A gas spring carries the weight of a wheelchair's height carriage. This piece passes its 300 N upward push to the carriage.

Take the spring rod's upright axis as datum, x rearward. The rod ends in a 14 mm shoulder with an M6 thread, 17 mm long, standing up from it; a nut goes on top. The carriage plate is 8 mm thick, from x −4 to +4, and has a slot 43 mm wide round the rod. Two side plates, also 43 mm apart, follow on behind it, and a cross plate closes the space at x 54, but for a window 30 mm wide, from the level of the shoulder's top to 45 mm above it, through which the nut is put on.

In assembly the rod already stands on the frame when the carriage is brought up to it from behind, moving forward. It can't be threaded in from below. Yearly need: 500.

Since the carriage arrives from behind, the rod has to enter sideways. A slot 6.6 mm wide, open at the front, lets it in, and the nut then clamps the plate onto the shoulder.

The plate fills the 43 mm between the carriage's edges and is welded there on both sides. It starts at x −10, which covers the whole 14 mm shoulder with 3 mm to spare, and runs back to x 20, between the side plates.

In 8 mm S355, 300 N in the middle of the span gives 3.2 N·m. Beside the slot 16.7 mm of width is left, so the stress is about 18 MPa. The thickness matches the carriage plate that it is welded to. It is a plain laser-cut piece with no machining.

The part in OpenSCAD (millimetres):

```openscad
// Spring lug. The rod's axis stands at x = 80, y = 0; z = 0 is the underside, which lies on the rod's shoulder.

$fn = 96;

CLEAR = 6.6;  // M6
THICK_T = 8;
LATCH = [80, 150];
CHEEK_IN = 21.5;
LUG_X = 70;
LUG_END = 100;

module oblong(x0, x1, y0, y1) {
    translate([x0, y0])
        square([x1 - x0, y1 - y0]);
}

module slot(x0, x1, d) {
    hull()
        for (x = [x0, x1])
            translate([x, 0])
                circle(d = d);
}

module lug() {
    linear_extrude(height = THICK_T)
        difference() {
            oblong(LUG_X, LUG_END, -CHEEK_IN, CHEEK_IN);
            slot(LUG_X, LATCH[0], CLEAR);
        }
}

lug();
```
